A quadcopter carries each of its four motors on an arm held between two flat plates at the centre.

- Datum: centre of the craft, x to the right, y forward. This arm fills the front right quadrant; the others mirror it. One part must serve all four.
- Motor axis: 109.5 mm out, 37 degrees from x.
- The plates support the arm out to 30 mm from the centre.
- M3 clamp screws at (15.25, 15.25), (22.6, 11.8) and (14.5, 26); another M3 screw stands at the datum. A 5.7 mm screw head must pass at (10, 10).
- Motor: four M3 screws on any circle from 16 to 19 mm, at 45 degrees to the arm; 28 mm bell, to be shielded at the tip; shaft end needs 7.5 mm.
- Thrust of 18 N may lift the motor 1.2 mm. A 100 N knock, up or down, must not bend the arm for good.
- Mass: 22 g at most.
- Outdoor use; 20,000 a year.

Stiffness sets the thickness. With 79 mm free and a shank about 12.5 mm wide, 3.5 mm of 7075-T6 gives 19.5 N/mm, so 18 N lifts the motor by 0.9 mm. At 3 mm it would be 1.5 mm; 4 mm would use up the 22 g.

The blank is 4 mm sheet, faced on both sides, then drilled, pocketed and routed. The shank narrows to 11.5 mm at the motor, where the moment is small, and flares towards the plates. A 100 N knock puts 230 MPa in the shank's worst section.

The root fills its quadrant to 0.1 mm from both centre lines, with a notch for the middle screw. A 2.7 mm deep pocket lightens it between the plates; its 0.8 mm floor is the part to test. All holes go through, so the arm works either way up.

Four slots, 3.2 mm wide with 1.5 mm of travel, cover the motor circles. The tip stands about 1.4 mm beyond the bell.

CAD program (CadQuery, mm):

```python
"""Arm. The origin is the centre of the craft, at the arm's underside. X runs along the arm, 37 degrees from the craft's x; on_arm() turns the craft's places to suit. The pad's corners count from the motor axis."""

import math

import cadquery as cq

ARM_T = 3.5
M3_CLEAR = 3.2
ACCESS_HOLE = 6.2  # passes an M3 screw's head
STACK = 30.5  # flight controller standard, 30.5 x 30.5, M3; the boards' long screws take the place of these four
SMALL_STACK = 20  # flight controller standard, 20 x 20, M3
CLAMP_X, CLAMP_Y = 22.6, 11.8
POST_X = 14.5
MIDDLE_Y = 26
WAIST_X = 16.3
LOBE_Y = 29.4
THROAT_Y = 20.5
THROAT = [(17.6, LOBE_Y, 2), (13.2, LOBE_Y, 3), (4.7, THROAT_Y, 3)]
MOTOR_R = 109.5
ARM_ANGLE = 37
ROOT_GAP = 0.1  # each root stays this far off the centre lines
ROOT_NOTCH = 3.4  # the four roots leave this hole for the middle screw
ROOT_POCKET = [(1.8, 4, 1.5), (4, 1.8, 1.5), (15.7, 1.8, 3), (20.3, 5.5, 1.5), (7, 18.8, 1.5), (1.8, 18.8, 1.5)]  # lightens the aluminium root between the plates
ROOT_POCKET_DEPTH = 2.7
ROOT_FLARE = [(36.6, 33.8, 8), (19.4, 27.7, 1.5)]
NECK_OUTER, NECK_INNER = (-24.5, -6, 6), (-24.5, 5.5, 6)
PAD = [(-11.5, 13.2, 6), (1.6, 13.2, 2.5), (2.9, 16.5, 0.6), (8.8, 14.5, 12), (12.8, 10.5, 0.5), (10.9, 8.3, 2), (11.8, 5.5, 2), (14.5, 5.4, 0.7)]
PAD_TIP = (16, 0, 16)
SHAFT_RELIEF = 7.8
MOTOR_CIRCLES = (16, 19)  # 22xx and 23xx motors, M3 on 16 to 19 mm
MOTOR_SLOT_R = sum(MOTOR_CIRCLES) / 4
MOTOR_SLOT_TRAVEL = (MOTOR_CIRCLES[1] - MOTOR_CIRCLES[0]) / 2


def profile(corners):
    """A polygon with each corner rounded to its radius."""
    points = [cq.Vector(x, y, 0) for x, y, _ in corners]
    face = cq.Face.makeFromWires(cq.Wire.makePolygon(points, close=True))
    for point, (_, _, radius) in zip(points, corners):
        if radius:
            corner = min(face.Vertices(), key=lambda v: (v.Center() - point).Length)
            face = face.fillet2D(radius, [corner])
    return face.outerWire()


def on_arm(x, y, *rest):
    """A place on the frame, as it lies on the front right arm."""
    c, s = math.cos(math.radians(ARM_ANGLE)), math.sin(math.radians(ARM_ANGLE))
    return (x * c + y * s, y * c - x * s, *rest)


pad = [NECK_OUTER, *[(x, -y, r) for x, y, r in PAD], PAD_TIP, *reversed(PAD), NECK_INNER]
root = [*ROOT_FLARE, *THROAT, (ROOT_GAP, THROAT_Y, 0), (ROOT_GAP, ROOT_GAP, 0), (WAIST_X, ROOT_GAP, 0)]  # the roots meet
outline = profile([(MOTOR_R + x, y, r) for x, y, r in pad] + [on_arm(*corner) for corner in root])
pocket = (
    cq.Workplane("XY")
    .add(profile([on_arm(*corner) for corner in ROOT_POCKET]))
    .toPending()
    .extrude(ROOT_POCKET_DEPTH)
    .translate((0, 0, ARM_T - ROOT_POCKET_DEPTH))
)
motor_holes = (
    cq.Workplane("XY", origin=(MOTOR_R, 0, 0))
    .circle(SHAFT_RELIEF / 2)
    .polarArray(MOTOR_SLOT_R, 45, 360, 4)
    .slot2D(MOTOR_SLOT_TRAVEL + M3_CLEAR, M3_CLEAR)
    .extrude(ARM_T)
)
arm = (
    cq.Workplane("XY")
    .add(outline)
    .toPending()
    .extrude(ARM_T)
    .cut(pocket)
    .pushPoints([(0, 0)])
    .circle(ROOT_NOTCH / 2)
    .cutBlind(ARM_T)
    .pushPoints([on_arm(STACK / 2, STACK / 2), on_arm(CLAMP_X, CLAMP_Y), on_arm(POST_X, MIDDLE_Y)])
    .circle(M3_CLEAR / 2)
    .cutBlind(ARM_T)
    .pushPoints([on_arm(SMALL_STACK / 2, SMALL_STACK / 2)])
    .circle(ACCESS_HOLE / 2)
    .cutBlind(ARM_T)
    .cut(motor_holes)
)

result = arm
```
